On the 2 mm knurled shaft of a small motor turning at 6,000 rpm, this pinion drives the first wheel of a robot's travel gearbox at 4:1. The wheel is acetal, with 48 teeth of module 0.5, a profile shift of −0.3 and a face of 4.15 mm, and its axis lies 15 mm away. A stalled drive wheel puts 7.4 mN m on the shaft; the gearbox is greased and closed, and 200,000 pinions are needed a year.

The ratio fixes 12 teeth. An unshifted pinion that small would be undercut at the root. A shift of +0.3 is just enough to avoid it, and it matches the wheel's −0.3, so the 15 mm centres stay standard.

At a pitch radius of 3 mm the stall torque gives 7.4 / 3 = 2.5 N on a tooth. With a form factor of about 0.3 that is some 4 MPa, so a plastic will do. PA6 runs on the acetal wheel with less wear and noise than acetal on itself.

The pinion is 4.3 mm long and covers the wheel's face. Its bore of 1.94 mm grips the knurled shaft, with a lead-in at one end for pressing on. About 1.5 mm of material remains between bore and tooth root. All teeth lie in one mould half, so no parting line crosses them.

The part in FreeCAD (millimetres):

```python
"""Wheel pinion."""

import math
import FreeCAD as App
import Part
from FreeCAD import Vector

LEAD_IN = 0.3
FIRST = (0.5, 12, 48)  # module, pinion, wheel
SHIFT = 0.3  # profile shift of the pinions


def polar(r, angle):
    return Vector(r * math.cos(math.radians(angle)), r * math.sin(math.radians(angle)), 0)


def bores(body, d, points, mouth, floor):
    """Round holes along z, each with a lead-in at its mouth."""
    r = d / 2
    for x, y in points:
        lead_in = Part.makeCone(r + LEAD_IN, r, LEAD_IN, Vector(x, y, mouth))
        hole = Part.makeCylinder(r, floor - mouth - LEAD_IN, Vector(x, y, mouth + LEAD_IN))
        body = body.cut(lead_in.fuse(hole))
    return body


def teeth(module, count, shift=0.0):
    """A spur gear of 20 degrees, with a tooth on +x and a backlash of 0.14 module in the pair."""
    pressure = math.radians(20)
    pitch = module * count / 2
    base = pitch * math.cos(pressure)
    tip = pitch + module * (1 + shift)
    root = pitch - module * (1.25 - shift)

    def involute(r):
        a = math.acos(min(base / r, 1))
        return math.tan(a) - a

    def half(r):
        thickness = module * (math.pi / 2 + 2 * shift * math.tan(pressure) - 0.07)
        return math.degrees(thickness / (2 * pitch) + involute(pitch) - involute(r))

    start = max(base, root)
    radii = (start, start + 0.4 * (tip - start), tip)
    step = 360 / count
    edges = []
    for k in range(count):
        at = 360 * k / count
        rise = [polar(r, at - half(r)) for r in radii]
        fall = [polar(r, at + half(r)) for r in radii[::-1]]
        gap = [polar(root, at + half(start)), polar(root, at + step - half(start))]
        edges.append(Part.Arc(*rise).toShape())
        edges.append(Part.makeLine(rise[2], fall[0]))
        edges.append(Part.Arc(*fall).toShape())
        if start > root:
            edges.append(Part.makeLine(fall[2], gap[0]))
        edges.append(Part.makeLine(*gap))
        if start > root:
            edges.append(Part.makeLine(gap[1], polar(start, at + step - half(start))))
    return Part.Face(Part.Wire(edges))


def pinion(bore):
    gear = teeth(*FIRST[:2], SHIFT).extrude(Vector(0, 0, 4.3))
    return bores(gear, bore, [(0, 0)], 0, 4.3)


def make_wheel_pinion():
    return pinion(1.94)


result = make_wheel_pinion()
Part.show(result)
```
